- Closes the underside of a small quadcopter and houses its Wi-Fi module. Needed: 200,000 a year.
- Datum: ground level, middle of the craft; y to the nose, z up, mm. The ground is z 0.
- Lower shell: rim at z 9.9, 31.6 wide, y −28 to 28, rear corners R5.5. Bosses, 3 across, at (±10.8, 18.6) and (0, −9.3), end at z 6.5 and take 1.4 mm screws from below.
- Battery's tail block: 19.6 wide, from y −12.7 to the tail, down to z 4.2, with a thumb ledge to z 2.7; slides out rearward.
- Camera, 19 wide: pins 2.5 across and 2.4 long on an axis at y 26, z 9.9, half in this part, with 0.8 for a friction ring each side. It must stop at 20° down, with its lower rear edge at y 22.4, z 5.0.
- Wi-Fi module: 15 x 25, centre (0.5, 6), 0.7 W.
- Aerial: sleeve 2.6 x 16 along y, left of the module; its 0.4 wire leaves rearward.

Three things share this shallow tray: a warm module, a moving camera and a battery that slides through its tail. I mould it in ABS, parted at the rim, with a 1.2 mm floor because the underside takes knocks in rough landings.

An open bay with about 0.3 mm of clearance lets the battery's block pass. At the nose, two cheeks carry the lower halves of the tilt bearings, and a low wall stops the camera at 20°. The rear edge of the camera's gap leans 3°, so that the mould's halves don't rub where they shut.

The screw heads sit in sunk seats, and sockets of 3.1 mm locate the shell's bosses. The aerial's sleeve lies beside the module in a blister 5 mm wide that drops to z 1.7. A small fork behind it guides the wire. Eight slots, 1.5 mm wide, air the module.

CAD program (CadQuery, mm):

```python
"""Belly cover."""

import math
import cadquery as cq

WALL = 1.0
FLOOR = 1.2  # of the belly, which takes knocks in rough landings
DRAFT = 1.0
FINE_DRAFT = 0.6
SHUT_OFF = 3  # the lean of an opening's edge, where the mould's halves shut on each other
PLAY = 0.1  # a side, in running fits
TOUCH = 0.02  # margin in height when edges are picked
VENT = 1.5  # width of the air slots
WAIST = 15.8  # half width
TAIL_Y = -38.8
BELLY_END, BELLY_R = 28, 5.5
BELLY_BOTTOM, BELLY_BEVEL = 4.2, 2.5
BELLY_SEAM = 9.9
SEAM = 18.6
TILT_Y, TILT = 26, 20  # tilted right down, the camera stays 0.8 above the ground
CAMERA_ROWS = ((0, 19, 11.6, 2.4), (5.5, 17.6, 11.3, 1.8), (11.3, 13.6, 10.4, 0.5))  # station, width, height, corner
CAMERA_SKIRT = 1.7
TILT_PIN_D, TILT_PIN_LENGTH = 2.5, 2.4
RING_GAP = 0.8
WELL_HALF, WELL_FRONT = 9.8, -12.7  # the tail block, which holds the charger
SMALL_CLEAR = 1.6
SMALL_BOSS_D = 3
BELLY_SCREWS, BELLY_SEAT, BELLY_SINK_D = ((10.8, 18.6), (-10.8, 18.6), (0, -9.3)), 5.5, 3
BELLY_COVE_R, BELLY_BLEND_R = FLOOR / 2, FLOOR  # in its inside corners, and inside its bevel
BELLY_VENT_AT, BELLY_VENTS, BELLY_VENT_LENGTH, BELLY_VENT_PITCH = (10.9, 1), 8, 3, 2.8  # beside the Wi-Fi module
TROUGH_X, TROUGH_WIDTH, TROUGH_REAR, TROUGH_FRONT, TROUGH_BOTTOM = -10.3, 5, -11, 14, 1.7
GUIDE_AT, GUIDE, GUIDE_BOTTOM = (-12, -17.4), (3.4, 1.8), 0.9
BIG = 120


def tan(degrees):
    return math.tan(math.radians(degrees))


def drafted(outline, start, end, draft=DRAFT):
    """A prism from the level start to the level end, toward which it narrows."""
    return cq.Workplane(origin=(0, 0, start)).placeSketch(outline).extrude(end - start, taper=draft)


def panel(x0, x1, y0, y1, radius=0):
    plan = cq.Sketch().push([((x0 + x1) / 2, (y0 + y1) / 2)]).rect(abs(x1 - x0), abs(y1 - y0)).reset()
    if radius:
        plan = plan.vertices().fillet(radius).reset()
    return plan


def pillars(points, diameter, start, end, draft=FINE_DRAFT):
    """Round bosses or core pins, of that diameter at start, narrowing toward end."""
    return (
        cq.Workplane(origin=(0, 0, start))
        .pushPoints(points)
        .circle(diameter / 2)
        .extrude(end - start, taper=draft)
    )


def air_slot(length, start, end):
    """A vent along x."""
    return drafted(panel(-length / 2, length / 2, -VENT / 2, VENT / 2, 0.4), start, end, draft=0)


def across(profile, width=BIG):
    """A side profile (y, z), drawn across the craft."""
    return cq.Workplane("YZ").polyline(profile).close().extrude(width / 2, both=True)


def belly_plan(inset):
    return (
        cq.Sketch()
        .rect(2 * (WAIST - inset), 2 * (BELLY_END - inset))
        .vertices("<Y")
        .fillet(BELLY_R - inset)
        .reset()
    )


def tilted(forward, up):
    """Where a point of the camera lies when it looks fully down."""
    c, s = math.cos(math.radians(TILT)), math.sin(math.radians(TILT))
    return TILT_Y + forward * c + up * s, BELLY_SEAM - forward * s + up * c


CAMERA_HALF = CAMERA_ROWS[0][1] / 2
GAP_HALF = CAMERA_HALF + RING_GAP
DOWN_STOP = tilted(-CAMERA_SKIRT, -CAMERA_ROWS[0][2] / 2)


def leaning_wall(y, z):
    """All that lies behind a plane through y, z which leans toward the nose."""
    return across([(0, 0), (y - z * tan(SHUT_OFF), 0), (y + (SEAM - z) * tan(SHUT_OFF), SEAM), (0, SEAM)])


def tilt_bearings():
    """Half in the lower shell and half in the belly cover."""
    return (
        cq.Workplane("YZ", origin=(0, TILT_Y, BELLY_SEAM))
        .circle(TILT_PIN_D / 2 + PLAY)
        .extrude(CAMERA_HALF + TILT_PIN_LENGTH + 2 * PLAY, both=True)
    )


def belly_recess(grow):
    """Room for the battery's tail block."""
    half, front = WELL_HALF + 0.3 + grow, WELL_FRONT + 0.3 + grow
    return drafted(panel(-half, half, TAIL_Y, front, BELLY_COVE_R + grow), BELLY_BOTTOM - 1, BELLY_SEAM + 2, draft=FINE_DRAFT)


def belly_body(inset):
    top, bottom = BELLY_SEAM + inset, BELLY_BOTTOM + inset * FLOOR / WALL
    body = drafted(belly_plan(inset + (SEAM - top) * tan(DRAFT)), top, bottom)
    body = (
        body.faces("<Z")
        .edges()
        .filter(lambda e: e.Center().y < BELLY_END - 2)
        .chamfer(BELLY_BEVEL - 0.7 * inset)
    )
    if inset == WALL:  # the bevel blends into floor and wall
        body = (
            body.edges()
            .filter(lambda e: e.Center().z < top - TOUCH and e.Center().y < BELLY_END - 2)
            .filter(lambda e: abs(e.startPoint().z - e.endPoint().z) < TOUCH)
            .fillet(BELLY_BLEND_R)
        )
    body = body.cut(belly_recess(inset * FLOOR / WALL))
    if inset == WALL:  # coves along the walls of the recess and the front wall
        walls = [
            face
            for face in body.faces().vals()
            if abs(face.normalAt().z) < 0.1 and abs(face.Center().x) < WELL_HALF + 2
        ]
        rim = [edge for face in walls for edge in face.Edges() if edge.Center().z < top - TOUCH]
        coves = [edge for edge in rim if sum(edge.isSame(other) for other in rim) == 1]
        body = body.newObject(coves).fillet(BELLY_COVE_R)
    # for the Wi-Fi aerial
    half = TROUGH_WIDTH / 2 - inset
    trough = (
        drafted(
            panel(TROUGH_X - half, TROUGH_X + half, TROUGH_REAR + inset, TROUGH_FRONT - inset),
            bottom + 0.5,
            TROUGH_BOTTOM + inset,
            draft=2,
        )
        .faces("<Z")
        .edges()
        .chamfer(0.9 - 0.5 * inset)
    )
    return body.union(trough)


def belly_gap():
    """For the camera; its rear edge leans."""
    gap = drafted(panel(-GAP_HALF - 0.06, GAP_HALF + 0.06, DOWN_STOP[0] - 1, BELLY_END + 1), BELLY_BOTTOM - 0.5, BELLY_SEAM, draft=FINE_DRAFT)
    return gap.cut(leaning_wall(DOWN_STOP[0] - PLAY / 2, DOWN_STOP[1]))


def belly_sinks():
    """The sunk seats and clearance holes of the belly's screws."""
    seats = pillars(BELLY_SCREWS, BELLY_SINK_D, BELLY_BOTTOM - 0.5, BELLY_SEAT, DRAFT)
    return seats.union(pillars(BELLY_SCREWS, SMALL_CLEAR, BELLY_SEAT, BELLY_SEAT + WALL, 0))


def aerial_slot():
    return drafted(panel(TROUGH_X - 0.5, TROUGH_X + 0.5, TROUGH_REAR - 0.05, TROUGH_REAR + 2), BELLY_BOTTOM + FLOOR + 0.5, TROUGH_BOTTOM + WALL + 0.5, draft=0)


floor = BELLY_BOTTOM + WALL / 2
cover = belly_body(0).cut(belly_body(WALL))

# sunk seats with a socket for the lower shell's bosses
cover = cover.union(pillars(BELLY_SCREWS, SMALL_BOSS_D + PLAY + 2 * WALL, floor, BELLY_SEAT + WALL + 0.6))
cover = cover.cut(pillars(BELLY_SCREWS, SMALL_BOSS_D + PLAY, BELLY_SEAT + WALL, BELLY_SEAM, 0))

for side in (1, -1):  # cheeks with the lower halves of the tilt bearings
    cover = cover.union(
        drafted(
            panel(side * CAMERA_HALF, side * (GAP_HALF + FLOOR + PLAY), DOWN_STOP[0] - 1, BELLY_END - WALL / 2),
            floor,
            BELLY_SEAM,
            draft=FINE_DRAFT,
        )
    )
cover = cover.union(
    drafted(panel(-CAMERA_HALF - 1, CAMERA_HALF + 1, DOWN_STOP[0] - WALL - 0.1, DOWN_STOP[0] + 1), floor, DOWN_STOP[1] + 0.6, draft=0)
)  # stops the camera

# fork that guides the aerial wire
fork = drafted(panel(-GUIDE[0] / 2, GUIDE[0] / 2, -GUIDE[1] / 2, GUIDE[1] / 2, 0.4), floor + 0.4, GUIDE_BOTTOM, draft=2)
notch = drafted(panel(-0.5, 0.5, -GUIDE[1], GUIDE[1]), GUIDE_BOTTOM, BELLY_BOTTOM - 0.6, draft=0)
cover = cover.union(fork.translate((*GUIDE_AT, 0))).cut(notch.translate((*GUIDE_AT, 0)))

vent = air_slot(BELLY_VENT_LENGTH, BELLY_BOTTOM, BELLY_BOTTOM + FLOOR + 0.5).val()
cover = cover.cut(
    cq.Workplane(origin=(*BELLY_VENT_AT, 0))
    .rarray(1, BELLY_VENT_PITCH, 1, BELLY_VENTS)
    .eachpoint(lambda loc: vent.moved(loc))
)

for cutter in (belly_gap(), belly_sinks(), aerial_slot(), tilt_bearings()):
    cover = cover.cut(cutter)

result = cover
```
